Fifteen cables and hoses pass up through the hollow swing reducer of a robot. They need a smooth passage that keeps them off the spinning gear and out of its grease.

Datum: the reducer's lower end face, heights upward, all on the swing axis.
- 0 to 24: bore of 90.2 in the reducer's output, which turns with this part. Grease must not get down past it.
- 25 to 145: the fast input spins round the part, with a bore of 96.
- 179 to 207: socket of 90 H7 in the column that the reducer turns. Above it the hole narrows to 82.
- The cable bundle is 69 across and twists as the robot swings ±170°.
- A plastic bush with a 2 mm wall goes into each end.
- No load but the cables' rubbing.
- 120 a year.

Bore and outside are squeezed between the bundle and the spinning input. An 80 mm bore leaves 76 inside the bushes, so the 69 mm bundle has 3.5 mm all round to twist in. An outside of 89.96 mm slides into the column's socket, where it is bonded, and clears the input by 3 mm. The wall is then 5 mm.

The duct is 207 mm long. Its top meets the shoulder where the column's hole narrows, so no separate stop is needed.

Output and duct turn together, so the grease seal is static and an O-ring is enough. Its groove runs from 10 to 14 mm above the lower end, with a floor of 85.4 mm. In the 90.2 bore this leaves 2.4 mm for a 3 mm cord, a squeeze of one fifth, and 2.7 mm of wall under the groove.

I turn it from thick-walled S235 tube, with 1 mm chamfers at both ends, and oil it.

The part in build123d (millimetres):

```python
"""Cable duct."""

from typing import NamedTuple
from build123d import *

X, Y, Z = Vector(1, 0, 0), Vector(0, 1, 0), Vector(0, 0, 1)
SLIP = 0.04  # play of pilots, taken off the spigot
WIDE_SLIP = 0.2  # the same on axis 1, where the registers are too wide to be milled closer
GAP = 0.2  # on the diameter, between the parts of a bought unit
PITCH = {3: 0.5, 4: 0.7, 5: 0.8, 6: 1, 8: 1.25, 10: 1.5, 12: 1.75, 16: 2, 20: 2.5}
CARRIER_DOWEL = (8, 20)  # clocks a link on its reducer


def plane(point, axis, toward=None):
    """The plane through a point and square to an axis."""
    return Plane(point, x_dir=toward or (Y if abs(Vector(axis).X) > 0.9 else X), z_dir=axis)


def circle(centre, axis, d, count, start=None):
    """A bolt circle; it starts half a step round unless told otherwise."""
    start = 180 / count if start is None else start
    return [plane(centre, axis).from_local_coords(Vector(d / 2, 0).rotate(Axis.Z, start + 360 * k / count)) for k in range(count)]


class Seat(NamedTuple):
    """A round seat, sunk by depth under `at`. over: stock above it; cored: the hole that is there already."""
    at: tuple
    axis: Vector
    d: float
    depth: float = 0
    over: float = 0
    cored: float = 0
    lead: float = 0


class Holes(NamedTuple):
    """kind: drill, ream or tap (depth is then the thread's); head: counterbore, across and deep."""
    points: list
    axis: Vector
    d: float
    depth: float
    kind: str = "drill"
    through: bool = False
    head: tuple = None
    over: float = 0
    fine: float = 0

    @property
    def pitch(self):
        return self.fine or PITCH[self.d]


def tapped(points, axis, m, depth, through=False, **more):
    return Holes(points, axis, m, depth, "tap", through, **more)


def reamed(points, axis, d, depth, through=False):
    return Holes(points, axis, d, depth, "ream", through)


def spin(corners, on=Plane.XY, mode=Mode.ADD):
    """A body of revolution from corners (diameter, height)."""
    with BuildSketch(Plane(on.origin, x_dir=on.x_dir, z_dir=-on.y_dir)) as half:
        Polygon(*[(d / 2, z) for d, z in corners], align=None)
    revolve(half.sketch, Axis(on.origin, on.z_dir), mode=mode)


def steps(start, *lands, inside=False, lead=0.5):
    """The line of a turned piece from lands (diameter, where it ends), with a lead-in on each outside edge."""
    line, way, z0 = [], 1 if inside else -1, start
    for k, (d, z1) in enumerate(lands):
        edge = [not 0 <= j < len(lands) or way * (lands[j][0] - d) > 2 * lead + 0.5 for j in (k - 1, k + 1)]
        ramp = [0 <= j < len(lands) and 0.1 < way * (d - lands[j][0]) < 0.5 for j in (k - 1, k + 1)]
        line += [(d + 2 * way * lead, z0), (d, z0 + lead)] if edge[0] and d else [(d, z0 + ramp[0])]
        line += [(d, z1 - lead), (d + 2 * way * lead, z1)] if edge[1] and d else [(d, z1 - ramp[1])]
        z0 = z1
    return line


class Turned(NamedTuple):
    outside: list
    inside: list = None


def turn(shape):
    spin(shape.outside + (shape.inside or [(0, shape.outside[0][1]), (0, shape.outside[-1][1])])[::-1])


class Reducer(NamedTuple):
    length: float
    carrier: float
    case: list  # lands from the rear: diameter, where it ends
    flange: tuple  # from, to
    case_ring: tuple  # bolt circle, count, thread, tapped?
    carrier_ring: tuple  # the same; not tapped: the screws go through from the rear
    spigot: tuple
    bore: list  # of the carrier, as lands
    shaft: Turned  # the input


DUCT = (90, 80)  # cable duct through axis 1
WHEEL_BORE = 104
WHEEL_UP = 12
SWING = Reducer(125, 380, [(400, -92), (410 - WIDE_SLIP, -70), (476, -40), (410, -12)], (-70, -40), (444, 16, 12, False), (330, 10, 16, False), None,
                [(DUCT[0] + GAP, -101), (150 + GAP, 0)], Turned(steps(-100, (150, WHEEL_UP), (WHEEL_BORE - SLIP, WHEEL_UP + 8)), steps(-100, (96, WHEEL_UP + 8), inside=True)))


def carrier_dowel(r):
    return reamed([(r.carrier_ring[0] / 2, 0, 0)], Z, CARRIER_DOWEL[0], CARRIER_DOWEL[1] / 2 + 1)


def on_carrier(r, point, axis, toward, depth):
    """The threads and the dowel hole of the casting that a reducer's carrier turns."""
    d, count, m, _ = r.carrier_ring
    return [tapped(circle(point, axis, d, count), axis, m, depth), carrier_dowel(r)._replace(points=[Vector(point) + toward * d / 2], axis=axis)]


DRUM_H = 130
SWING_FACE = DRUM_H - SWING.flange[0]
TURNTABLE_Z = (SWING_FACE - 8, 296)
GEAR_ROOM, GEAR_ROOF = 296, 254
COLUMN_UNDER = [
    Seat((0, 0, TURNTABLE_Z[0]), -Z, SWING.carrier, SWING_FACE - TURNTABLE_Z[0], 6, GEAR_ROOM, lead=1),
    Seat((0, 0, GEAR_ROOF), -Z, DUCT[0], 28, cored=DUCT[1] + 2, lead=1),
    *on_carrier(SWING, (0, 0, SWING_FACE), -Z, X, 36),
]
DUCT_Z = (SWING_FACE - SWING.length, GEAR_ROOF + COLUMN_UNDER[1].depth)
DUCT_SHAPE = Turned(steps(0, (DUCT[0] - SLIP, DUCT_Z[1] - DUCT_Z[0]), lead=1), steps(0, (DUCT[1], DUCT_Z[1] - DUCT_Z[0]), inside=True, lead=1))
DUCT_GROOVE = (85.4, 10, 14)

floor, z0, z1 = DUCT_GROOVE
with BuildPart() as duct:
    turn(DUCT_SHAPE)
    spin([(floor, z0), (DUCT[0], z0), (DUCT[0], z1), (floor, z1)], mode=Mode.SUBTRACT)

result = duct.part
```
